A toy gun's cannon is made in two halves that meet in its middle plane, and the rear half is to be designed. Datum: the lower left corner of the toy, with the barrel stowed along X at Y 8.2. The cannon turns on a 1.5 mm pin at X 14.5, Y 3.7, between bearings 4.8 across and 8.5 apart; the front half supplies the drag. That half also brings a boss 3.8 across, standing 1.1 past the joint at X 23.3, Y 8.2 and bored 1.35 for a 1.7 x 5 tapping screw with a head 3.2 across and 1.4 high, and a 1.6 mm hole, 2.1 deep, at X 34.4, Y 8.2. The stowed barrel rests against a saddle at Y 12.5, X 31.3 to 35.6, must clear a post 2.5 across that comes down to Y 11.9 at X 43.4, and must end before a wall at X 47.7. The whole cannon passes an opening 9.1 wide, and its flat underside at Y 0 meets a stop when raised. That underside has a square socket for other toys, 5.9 along X, 6.0 across both halves and 4 deep. A finger may put 15 N on the muzzle.

One screw and one peg join the halves. The screw passes through this half into the front half's boss, which sits 1.1 deep in a recess here. The head's seat lies 2.1 from the joint, so 1.0 of plastic is clamped between head and boss. Until the pivot pin is in, a single screw would let the halves turn about it, so a 1.5 peg, 1.8 long, enters the hole 11.1 further along the barrel.

The half is moulded in ABS and is hollow, with a wall of 1.1 at the breech. The screw cup is webbed to the socket and the bulkhead, which leaves no thin fins of steel in the mould.

The barrel is 8.6 across where it meets the saddle, then steps to 5.4 with a 6.6 muzzle ring that ends at X 47.3. The breech reaches 4.1 from the joint, 0.15 clear of the bearing. The bevelled plate reaches 4.4 from the joint, 0.15 inside the opening; it starts 5.6 along from the pin, so it swings clear of the bearings. The pivot bore is a plain 1.54 slip fit, since the drag is elsewhere.

The model, in CadQuery:

```python
"""Rear cannon half."""

import math
import cadquery as cq

RIB = 1
DRAFT = 1
PLAY, SEAT = 0.15, 0.05  # chamfer of the pivot bore, and gap round the front half's boss
LEAD_IN = 0.3
SLOPE = math.tan(math.radians(DRAFT))
OUTSIDE = 2  # how far a cutter runs past the piece
PIN_SEAT_D = 1.54
PEG_D = 1.5
PEG_POST_D = 2.4
CLEAR_D = 1.9
WELL_D = 3.5
BOSS_D = 3.8
HUMP_Y = 14.5
RELIEF = 0.3
PIVOT = (14.5, 3.7)
PIVOT_BOSS_D = 3.4
BORE_Y, BREECH_X, STEP_X, MUZZLE_X = 8.2, 30.3, 38.4, 47.3
JACKET_D, BARREL_D, MUZZLE_D, MUZZLE_L, BORE_D = 8.6, 5.4, 6.6, 1.8, 3
BREECH_HALF, PLATE_HALF, PLATE_X, PLATE_Y = 4.1, 4.4, 20.1, (4.9, 12.8)
COLLAR_D, SIGHT_X, SIGHT_HALF = 9, 22.6, 3.4
SOCKET_X, SOCKET_DEPTH, BREECH_R, BREECH_ANGLES, SIGHT_Y = (20.6, 27.6), 4, 11, (80, 210), 13.9
CANNON_SCREW, CANNON_WELL_D, DIMPLE, DIMPLE_D = (23.3, BORE_Y), 4.4, (17.6, 12.3), 1.5
CANNON_WALL, CANNON_SCREW_Z, CANNON_SPIGOT, CANNON_CUP_D = 1.1, 2.1, 1.1, 5.8
CANNON_PEG = (34.4, BORE_Y)
CANNON_PEG_L = 1.8


def rect(x0, x1, y0, y1):
    return [(x0, y0), (x1, y0), (x1, y1), (x0, y1)]


def polar(centre, radius, angle):
    return (centre[0] + radius * math.cos(math.radians(angle)), centre[1] + radius * math.sin(math.radians(angle)))


def block(points, length, height=0, taper=0):
    """An outline at a height over the XY plane, extruded upward."""
    return cq.Workplane("XY", origin=(0, 0, height)).polyline(points).close().extrude(length, taper=taper)


def disc(centre, d, length, height=0):
    return cq.Workplane("XY", origin=(*centre, height)).circle(d / 2).extrude(length)


def cone(centre, d_start, d_end, length, height=0):
    return (
        cq.Workplane("XY", origin=(*centre, height))
        .circle(d_start / 2)
        .workplane(offset=length)
        .circle(d_end / 2)
        .loft()
    )


def breech_outline(less, top=SIGHT_Y, height=0):
    """The side view of the breech block, with every edge moved inward."""
    nose_r, back_r = PIVOT[1] - less, BREECH_R - less
    front = SOCKET_X[1] - less
    start, tail = BREECH_ANGLES
    end = tail - math.degrees(math.acos(nose_r / back_r))
    return (
        cq.Workplane("XY", origin=(0, 0, height))
        .moveTo(PIVOT[0], less)
        .lineTo(front, less)
        .lineTo(front, top - less)
        .lineTo(*polar(PIVOT, back_r, start))
        .threePointArc(polar(PIVOT, back_r, (start + end) / 2), polar(PIVOT, back_r, end))
        .lineTo(*polar(PIVOT, nose_r, tail))
        .threePointArc(polar(PIVOT, nose_r, (tail + 270) / 2), (PIVOT[0], less))
        .close()
    )


def cannon_half():
    lean, room_z = BREECH_HALF * SLOPE, BREECH_HALF - CANNON_WALL
    ring_x = MUZZLE_X - MUZZLE_L
    sections = [breech_outline(0).val(), breech_outline(lean, height=BREECH_HALF).val()]
    half = cq.Workplane(obj=cq.Solid.makeLoft(sections, True))
    half = half.cut(block(rect(SIGHT_X, BREECH_X, PLATE_Y[1] + RELIEF / 2, HUMP_Y), RIB, SIGHT_HALF))

    # Receiver with its bevelled plate
    plate = rect(PLATE_X + lean, BREECH_X - lean, PLATE_Y[0] + lean, PLATE_Y[1] - lean)
    half = half.union(block(rect(SOCKET_X[1] - RIB, BREECH_X, *PLATE_Y), BREECH_HALF, taper=DRAFT))
    half = half.union(block(plate, PLATE_HALF - BREECH_HALF, BREECH_HALF, taper=45))

    # Collar, and the stepped barrel with its muzzle ring
    collar_x = (SOCKET_X[1] - RIB, BREECH_X + RELIEF)
    r = RIB / 2
    barrel = (
        cq.Workplane("XY", origin=(0, BORE_Y, 0))
        .moveTo(collar_x[0], 0)
        .lineTo(MUZZLE_X, 0)
        .lineTo(MUZZLE_X, MUZZLE_D / 2 - r)
        .tangentArcPoint((-r, r))
        .lineTo(ring_x + r, MUZZLE_D / 2)
        .tangentArcPoint((-r, -r))
        .lineTo(ring_x, BARREL_D / 2)
        .lineTo(STEP_X, BARREL_D / 2)
        .lineTo(STEP_X, JACKET_D / 2 - r)
        .tangentArcPoint((-r, r))
        .lineTo(collar_x[1], JACKET_D / 2)
        .lineTo(collar_x[1], COLLAR_D / 2)
        .lineTo(collar_x[0], COLLAR_D / 2)
        .close()
        .revolve(180, (0, 0, 0), (1, 0, 0))
    )
    barrel = barrel.cut(block(rect(0, MUZZLE_X + OUTSIDE, 0, HUMP_Y + OUTSIDE), RIB, PLATE_HALF))
    half = half.union(barrel)

    # Hollow
    half = half.cut(breech_outline(CANNON_WALL, PLATE_Y[1]).extrude(room_z))
    step, inner = STEP_X - CANNON_WALL, room_z - RELIEF / 3
    bore = (
        cq.Workplane("XY", origin=(0, BORE_Y, 0))
        .polyline([(SOCKET_X[1], 0), (MUZZLE_X, 0), (MUZZLE_X, BORE_D / 2), (step, BORE_D / 2), (step, inner), (SOCKET_X[1], inner)])
        .close()
        .revolve(180, (0, 0, 0), (1, 0, 0))
    )
    half = half.cut(bore)

    # Square socket under the breech
    half = half.union(block(rect(SOCKET_X[0] - CANNON_WALL, SOCKET_X[1] - RELIEF, RIB / 2, SOCKET_DEPTH + CANNON_WALL), room_z))
    half = half.cut(block(rect(SOCKET_X[0], SOCKET_X[1] - CANNON_WALL, -OUTSIDE, SOCKET_DEPTH), room_z))

    # Boss of the pivot pin, and the dimple
    half = half.union(disc(PIVOT, PIVOT_BOSS_D, room_z))
    return half.cut(cone(DIMPLE, DIMPLE_D, DIMPLE_D / 2, -RELIEF * 2 / 3, BREECH_HALF))


half = cannon_half()

# Screw well, joined by webs to the socket and the bulkhead
x, y = CANNON_SCREW
half = half.union(disc(CANNON_SCREW, CANNON_CUP_D, BREECH_HALF - CANNON_WALL))
for web in (rect(x - BOSS_D / 2, x + BOSS_D / 2, SOCKET_DEPTH + RIB / 2, y), rect(x, SOCKET_X[1] - RIB / 2, y - BOSS_D / 2, y + BOSS_D / 2)):
    half = half.union(block(web, BREECH_HALF - CANNON_WALL))
half = (
    half.cut(disc(CANNON_SCREW, BOSS_D + 2 * SEAT, CANNON_SPIGOT))
    .cut(disc(CANNON_SCREW, CLEAR_D, PLATE_HALF))
    .cut(disc(CANNON_SCREW, WELL_D, PLATE_HALF, CANNON_SCREW_Z))
    .cut(disc(CANNON_SCREW, CANNON_WELL_D, PLATE_HALF, PLATE_HALF - 2 * RELIEF))
)

# Peg, and the pin's slip fit
half = (
    half.union(disc(CANNON_PEG, PEG_POST_D, BREECH_HALF - CANNON_WALL))
    .union(disc(CANNON_PEG, PEG_D, -CANNON_PEG_L))
    .faces("<Z")
    .edges()
    .chamfer(LEAD_IN)
)
half = half.cut(disc(PIVOT, PIN_SEAT_D, BREECH_HALF))
half = half.cut(cone(PIVOT, PIN_SEAT_D + 2 * PLAY, PIN_SEAT_D, PLAY))

result = half.mirror("XY")
```
